You are designing the left outer cover beside a delivery robot's upper cabin, 3,000 a year. Sizes run from the robot's centreline, its drive axle and the floor.

The styled surface is given: it bulges 229 mm out at a height of 575 mm and 225 mm at 810 mm, then turns in to a ledge round the neck, with a cheek rising in front to 945 mm.

Neighbours: the lower cover, with a seam at 575 mm; the back cover, along a line from 160 mm out and 172 mm behind to 250 mm out and 235 mm behind; the head's shell inside the ledge, and its top above the cheek; and a moving door, whose edge runs from 99 mm ahead at the seam back to 83 mm at a height of 810 mm, then forward to 125 mm. Fixed seams are 1 mm, or 0.6 mm round the head's shell, and the door needs 2.5 mm; the back cover's seam and the door's gap are measured fore and aft.

Two uprights, 63 mm ahead and 110 mm behind, have outer faces 210 mm out. Screws of 3.5 mm come outward through them at 668 and 763 mm. Guests must see no screws, and trolleys will knock the cover.

A curved shell with a ledge and a cheek, made 3,000 times a year, is a job for injection moulding. I choose PC-ABS for its toughness against trolleys, with a 3 mm wall throughout.

The tool opens sideways, away from the robot. The bulging side, the ledge and the cheek all face that way, and the four screw bosses point straight along it.

The bosses reach inward from the wall to the uprights' faces, some 11 to 13.5 mm. They are 7 mm thick at the tip, taper slightly for release, and have pilot holes for the 3.5 mm thread-forming screws. These come from the cabin's side, so the outside stays unbroken.

The front edge follows the door's curve 2.5 mm behind it, which leaves 2.1 mm square to the edge where it slopes forward, and the edge round the neck clears the head's shell by 0.6 mm. The plastic enters at the lower edge, where the seam hides the mark.

The model, in CadQuery:

```python
"""Upper left side cover."""

import math
import cadquery as cq

WALL = 3  # moulded covers
SEAM = 1  # between fixed covers
DOOR_GAP = 2.5
CROWNS = (2000, 700, 620)  # plan radii of the sides, the back and the front
SKIN_ROWS = [  # back (y, z), front (y, z), half width, corner radius at the back, at the front
    ((-267, 30), (267, 30), 219, 92, 98),
    ((-271, 150), (272, 150), 227, 96, 104),
    ((-270, 255), (269, 255), 229, 97, 106),
    ((-266, 420), (257, 420), 229.5, 97, 106),
    ((-260, 575), (244, 575), 229, 96, 106),
    ((-253, 720), (230, 720), 227, 95, 106),
    ((-248, 810), (220, 810), 225, 94, 105),
    ((-243, 872), (212, 860), 222, 94, 104),
    ((-208, 950), (204, 890), 213, 96, 100),
    ((-153, 1025), (195, 915), 200, 97, 94),
    ((-137, 1054), (182, 944), 195, 94, 88),
    ((-116, 1074), (166, 968), 190, 90, 82),
    ((-78, 1080), (142, 982), 183, 80, 74),
]
SHOULDER_ROWS = [((-266, 838), (300, 838), 244, 115, 115), ((-186, 874), (220, 874), 164, 35, 35)]  # the ledge round the neck
SHOULDER_EDGE = 8
CHEEK_FOOT, CHEEK_SLOPE, CHEEK_CROWN, CHEEK_BLEND = (-68, 885), 48, 420, 45  # the cheeks rise from the ledge to the head top
NECK_ROWS = [((-221, 830), (421, 830), 203, 86, 86), ((-132, 1066), (332, 1066), 188, 94, 94)]
NECK_CROWNS = (3500, 700, 620)
BAND_BACK = (-152, 1024)
BAND_TILT = 20
SCREEN_TILT = 24
SLOT_Z = (217, 254)  # lidar slot
COVER_SEAM_Z = 575
CORNER_SEAM = ((160, -172), (250, -235))  # between the back covers and the side covers
DOOR_TOP = 944
HEAD_TOP_Z = DOOR_TOP + DOOR_GAP
DOOR_EDGE = [(119, SLOT_Z[1]), (78, 842, 120), (123, 915, 40), (123, HEAD_TOP_Z - SEAM)]  # y, z, radius
PLATE_T = 3
WAIST_Z = (574, 600)  # the room between the two waist plates
ARCH_Z = (828, 923)  # feet and top of the head plate
LEVEL_Z = WAIST_Z[1] + PLATE_T  # the face that the liners stand on
UPRIGHT_X = 204
UPRIGHT_Y = (63, -110)
UPRIGHT = (12, 30)
UPRIGHT_L = ARCH_Z[0] - LEVEL_Z
SIDE_SCREW_END = 65  # from each end of an upright
BOSS_D, BOSS_PILOT = 7, 2.8  # for 3.5 thread-forming screws
SIDE_SCREWS = [(y, LEVEL_Z + rise) for y in UPRIGHT_Y for rise in (SIDE_SCREW_END, UPRIGHT_L - SIDE_SCREW_END)]


def leaning(at, angle):
    """A plane through (y, z) that slopes down toward the front."""
    a = math.radians(angle)
    return cq.Plane(origin=(0, *at), xDir=(1, 0, 0), normal=(0, math.sin(a), math.cos(a)))


def symmetric(points):
    return [*points, *[(-x, y) for x, y in reversed(points)]]


def slab(z0, z1, y0=-320, y1=320):
    return cq.Workplane("XY", origin=(0, y0, z0)).box(600, y1 - y0, z1 - z0, centered=(True, False, False))


def cushion(plane, half, length, r_back, r_front, crowns=CROWNS):
    """The robot's plan: four crowned sides and four corners, all tangent."""
    side, corners = half - crowns[0], []
    for way, crown, r in ((-1, crowns[1], r_back), (1, crowns[2], r_front)):
        end = way * (length / 2 - crown)
        a, b, d = crowns[0] - r, crown - r, math.hypot(side, end)
        u = math.atan2(end, -side) + way * math.acos((a * a + d * d - b * b) / (2 * a * d))
        x, y = side + a * math.cos(u), a * math.sin(u)
        v = math.atan2(y - end, x)
        corners.append([(x + r * math.cos(t), y + r * math.sin(t)) for t in (u, (u + v) / 2, v)])
    back, front = corners
    flip_back, flip_front = ([(-x, y) for x, y in corner] for corner in corners)
    return (
        cq.Workplane(plane)
        .moveTo(*front[2])
        .threePointArc((0, length / 2), flip_front[2])
        .threePointArc(flip_front[1], flip_front[0])
        .threePointArc((-half, 0), flip_back[0])
        .threePointArc(flip_back[1], flip_back[2])
        .threePointArc((0, -length / 2), back[2])
        .threePointArc(back[1], back[0])
        .threePointArc((half, 0), front[0])
        .threePointArc(front[1], front[2])
        .close()
        .val()
    )


def lofted(rows, crowns=CROWNS):
    wires = []
    for back, front, half, r_back, r_front in rows:
        tilt = math.degrees(math.atan2(back[1] - front[1], front[0] - back[0]))
        plane = leaning([(a + b) / 2 for a, b in zip(back, front)], tilt)
        wires.append(cushion(plane, half, math.dist(back, front), r_back, r_front, crowns))
    return cq.Workplane(obj=cq.Solid.makeLoft(wires))


def narrowed(rows, inset, drop=0):
    return [((b[0] + inset, b[1] - drop), (f[0] - inset, f[1] - drop), *(size - inset for size in sizes)) for b, f, *sizes in rows]


def skin(inset=0):
    """The outer body that the covers are cut from, or the room so far inside it."""
    rows, last = [], len(SKIN_ROWS) - 1
    for k, row in enumerate(SKIN_ROWS):
        below, above, ends = SKIN_ROWS[max(k - 1, 0)], SKIN_ROWS[min(k + 1, last)], []
        for end, way in ((0, 1), (1, -1)):
            dy, dz = above[end][0] - below[end][0], above[end][1] - below[end][1]
            inward = (way * dz / math.hypot(dy, dz), -way * dy / math.hypot(dy, dz))
            if k == last:
                inward = (-math.sin(math.radians(SCREEN_TILT)), -math.cos(math.radians(SCREEN_TILT)))
            ends.append((row[end][0] + inward[0] * inset, row[end][1] + inward[1] * inset))
        rows.append((*ends, *(size - inset * (0.5 if k == last else 1) for size in row[2:])))
    return lofted(rows)


def neck(inset=0):
    return lofted(narrowed(NECK_ROWS, inset), NECK_CROWNS)


def between(body, one, other):
    """The edges where faces of one kind meet faces of the other."""
    rim = body.faces().filter(other).edges().vals()
    return body.faces().filter(one).edges().filter(lambda e: any(e.isSame(r) for r in rim))


def torso(inset=0):
    """The skin below the head top, with the ledge round the neck and the cheeks that rise from it."""
    slope = leaning(CHEEK_FOOT, 90 - CHEEK_SLOPE)
    axis = cq.Plane(origin=slope.toWorldCoords((0, CHEEK_CROWN)), xDir=slope.yDir, normal=slope.zDir)
    scoop = (
        slab(841 - inset, 1000, -300, 140)
        .cut(lofted(narrowed(SHOULDER_ROWS, 0, 1.1 * inset)))
        .cut(cq.Workplane(axis).cylinder(900, CHEEK_CROWN - inset))
    )
    body = skin(inset).intersect(slab(0, 975)).cut(scoop)
    body = between(
        body,
        lambda f: f.geomType() == "CYLINDER",
        lambda f: 830 < f.Center().z < 880 and f.normalAt().z > 0.8,
    ).fillet(CHEEK_BLEND + inset)
    return between(
        body,
        lambda f: 830 < f.Center().z < 970 and f.normalAt().z > 0.4,
        lambda f: f.BoundingBox().zlen > 500,
    ).fillet(SHOULDER_EDGE - inset)


def boss(length):
    """A screw boss, from its seat at x = 0 toward the wall that carries it."""
    pilot = BOSS_PILOT / 2 + 0.05
    return (
        cq.Workplane("XY")
        .polyline([(0, pilot), (0, BOSS_D / 2), (length, BOSS_D / 2 + 0.011 * length), (length, pilot - 0.009 * length)])
        .close()
        .revolve(360, (0, 0), (1, 0))
    )


def back_zone(gap):
    (x0, y0), (x1, y1) = CORNER_SEAM
    points = symmetric([(x0, y0 + gap), (x1, y1 + gap), (x1, -320)])
    return cq.Workplane("XY").polyline(points).close().extrude(1200)


def band_line(y, rise=0):
    return (y, BAND_BACK[1] + rise - (y - BAND_BACK[0]) * math.tan(math.radians(BAND_TILT)))


def side_cover_blank():
    top = DOOR_EDGE[-1][1]
    tip = BAND_BACK[0] + (BAND_BACK[1] - SEAM - top) / math.tan(math.radians(BAND_TILT))
    room = torso(WALL)
    for y, z in SIDE_SCREWS:
        room = room.cut(boss(19).translate((UPRIGHT_X + UPRIGHT[0] / 2, y, z)))
    blank = (
        cq.Workplane("YZ", origin=(150, 0, 0))
        .polyline([*[p[:2] for p in DOOR_EDGE], (tip, top), band_line(-300, -SEAM), (-300, SLOT_Z[1])])
        .close()
        .extrude(100)
    )
    for y, z, radius in DOOR_EDGE[1:3]:
        blank = blank.edges(cq.selectors.NearestToPointSelector((200, y, z))).fillet(radius)
    return (
        blank.intersect(slab(COVER_SEAM_Z + SEAM / 2, 1200))
        .cut(back_zone(SEAM / 2))
        .cut(neck(-0.6).intersect(slab(840, 1060, -300, 76)))
        .cut(room)
    )


def make_upper_right_side_cover():
    return side_cover_blank().intersect(torso())


result = make_upper_right_side_cover().mirror("YZ")
```
